To reverse a tiller, a free-running double gear passes the drive from a 23-tooth sliding pinion to a 47-tooth wheel (both module 2, 20 degrees, profile shifts +0.3 and -0.3), and the step from pinion to wheel must reduce by about 5. From its left end, the pinion slides in from the right to stand at 1 to 11 mm on a centre distance of 79 mm, while the wheel stays in mesh at 25 to 35 mm on a centre distance of 70 mm; the gear turns on a 21.95 mm shaft in two bought bushes 22 x 25 x 15, within 38 mm of length. It transmits about 14 Nm when the tyres slip in reverse, spins unloaded at up to about 1,800 rpm against its shaft in forward gear, is splashed with oil, and is needed 4,000 times a year.

The centre distances give 56 teeth opposite the pinion and 23 opposite the wheel. The reduction is then 56/23 x 47/23 = 4.98.

The long spell is not reverse but forward driving, when the gear idles fast. So it runs on two bushes set at its ends, and a 3 mm hole between them lets splashed oil into the bore. The bore is ground to 24.98 mm to hold the bushes by a press fit.

I forge the blank, because the step from a 115 mm rim to a 36 mm hub would waste much bar. The steel is 16MnCr5, case-hardened. Only the right ends of the 56 teeth are pointed, since the pinion enters there; the small rim never leaves mesh. That rim lies 14 mm from the large one, too close for a hob, so a shaper cuts it. The 56-tooth rim is 11 mm wide, which covers the pinion's 10 mm. A short 32 mm hub at the right end brings the length to 37.6 mm.

The model, in CadQuery:

```python
"""Reverse idler."""

import math
import cadquery as cq


def polar(r, angle):
    return r * math.cos(math.radians(angle)), r * math.sin(math.radians(angle))


def tan(angle):
    return math.tan(math.radians(angle))


def bearing_of(a, b):
    """Direction from a to b in a side view, in degrees anticlockwise."""
    return math.degrees(math.atan2(b.y - a.y, b.x - a.x))


INPUT_ANGLE = 107
MODULE = 2
FACE = 10
SHIFT = 0.3
BACKLASH = 0.1
LOW = (18, 52)
HIGH = (23, 47)
FINAL = (15, 55)
IDLER = (56, 23)
POINT_IN, POINT_OVER, TIP_CHAMFER = 0.8, 0.5, 1.2  # the tooth ends that slide into mesh are pointed
CHAIN_C = 270.5
SPROCKET_L = 24
HIGH_Y = -25
REVERSE_Y = -50
THIRD = cq.Vector(0, CHAIN_C)
REVERSE_C, FINAL_C, CHANGE_C = (MODULE * z / 2 for z in (HIGH[0] + IDLER[0], sum(FINAL), sum(LOW)))  # centre distances
INPUT = THIRD + cq.Vector(*polar(REVERSE_C, INPUT_ANGLE))
COUNTER = THIRD + cq.Vector(*polar(FINAL_C, INPUT_ANGLE - math.degrees(math.acos((REVERSE_C**2 + FINAL_C**2 - CHANGE_C**2) / (2 * REVERSE_C * FINAL_C)))))
TIGHT = 0.02


def rod(d, z0, z1):
    return cq.Workplane("XY", origin=(0, 0, z0)).circle(d / 2).extrude(z1 - z0)


def teeth(count, z0, z1, turn=0, shift=0, angle=20):
    """Rim with involute teeth."""
    r, involute = MODULE * count / 2, lambda a: math.tan(a) - a
    base, tip, root = r * math.cos(math.radians(angle)), r + MODULE * (1 + shift), r - MODULE * (1.25 - shift)
    width = MODULE * (math.pi / 2 + 2 * shift * tan(angle)) - BACKLASH
    foot = max(base, root)
    middle = (foot + tip) / 2

    def flank(radius, k, side):
        half = width / (2 * r) + involute(math.radians(angle)) - involute(math.acos(min(base / radius, 1)))
        return polar(radius, turn + 360 * k / count + side * math.degrees(half))

    outline = cq.Workplane("XY", origin=(0, 0, z0)).moveTo(*flank(foot, 0, -1))
    for k in range(count):
        outline = (
            outline.threePointArc(flank(middle, k, -1), flank(tip, k, -1))
            .lineTo(*flank(tip, k, 1))
            .threePointArc(flank(middle, k, 1), flank(foot, k, 1))
        )
        if root < base - 0.1:
            outline = outline.lineTo(*flank(root, k, 1)).lineTo(*flank(root, k + 1, -1))
        if k < count - 1:
            outline = outline.lineTo(*flank(foot, k + 1, -1))
    return outline.close().extrude(z1 - z0)


def meshing(a, b, count_a, count_b, turn=0):
    """How the gear at b stands to mesh with the one at a."""
    way = -bearing_of(a, b)
    return way + 180 - (180 - (way - turn) * count_a) / count_b


def shift_of(count):
    """Pinions are cut full, and wheels short by as much."""
    return SHIFT if count < 30 else -SHIFT


def tip_d(count):
    return MODULE * (count + 2 + 2 * shift_of(count))


def pointing(count):
    """The cones that point a rim's teeth, one in each gap: the radius that they stand on, and their own."""
    r = tip_d(count) / 2 - POINT_IN
    return r, r * math.sin(math.pi / count) + POINT_OVER


def point_teeth(wheel, count, turn, z):
    """Points the tooth ends in the upper face at z."""
    (r, cone), tip = pointing(count), tip_d(count) / 2
    chamfer = (
        cq.Workplane("XZ")
        .polyline([(tip - TIP_CHAMFER, z), (tip + 1, z), (tip + 1, z - TIP_CHAMFER - 1)])
        .close()
        .revolve(360, (0, 0), (0, 1))
    )
    point = cq.Solid.makeCone(0, cone + 0.5, cone + 0.5)
    points = (
        cq.Workplane("XY", origin=(0, 0, z - cone))
        .polarArray(r, turn + 180 / count, 360, count)
        .eachpoint(lambda loc: point.moved(loc), useLocalCoordinates=True)
    )
    return wheel.cut(chamfer).cut(points)


IDLER_BUSH = (25, 22, 15)
IDLER_L = -SPROCKET_L / 2 - REVERSE_Y - 0.4
IDLER_SMALL = HIGH_Y - REVERSE_Y
IDLER_GEAR = [(tip_d(IDLER[0]), 0, FACE + 1), (36, FACE + 1, IDLER_SMALL), (tip_d(IDLER[1]), IDLER_SMALL, IDLER_SMALL + FACE), (32, IDLER_SMALL + FACE, IDLER_L)]
HIGH_TURN = meshing(INPUT, COUNTER, *HIGH)
IDLER_RIMS = {0: (IDLER[0], meshing(INPUT, THIRD, HIGH[0], IDLER[0])), 2: (IDLER[1], meshing(COUNTER, THIRD, HIGH[1], IDLER[1], HIGH_TURN))}


def gear(rows, rims, hole_d):
    wheel = cq.Workplane("XY")
    for k, (d, z0, z1) in enumerate(rows):
        if k in rims:
            count, turn = rims[k]
            wheel = wheel.add(teeth(count, z0, z1, turn, shift_of(count))) if k == 0 else wheel.union(teeth(count, z0, z1, turn, shift_of(count)))
        else:
            wheel = wheel.union(rod(d, z0, z1))
    return wheel.cut(rod(hole_d, -100, 100))


idler = gear(IDLER_GEAR, IDLER_RIMS, IDLER_BUSH[0] - TIGHT)
idler = point_teeth(idler, *IDLER_RIMS[0], IDLER_GEAR[0][2])

# between the two bushes
oil_hole = cq.Workplane("YZ", origin=(0, 0, IDLER_L / 2)).circle(3 / 2).extrude(IDLER_GEAR[1][0] / 2 + 1)

result = idler.cut(oil_hole)
```
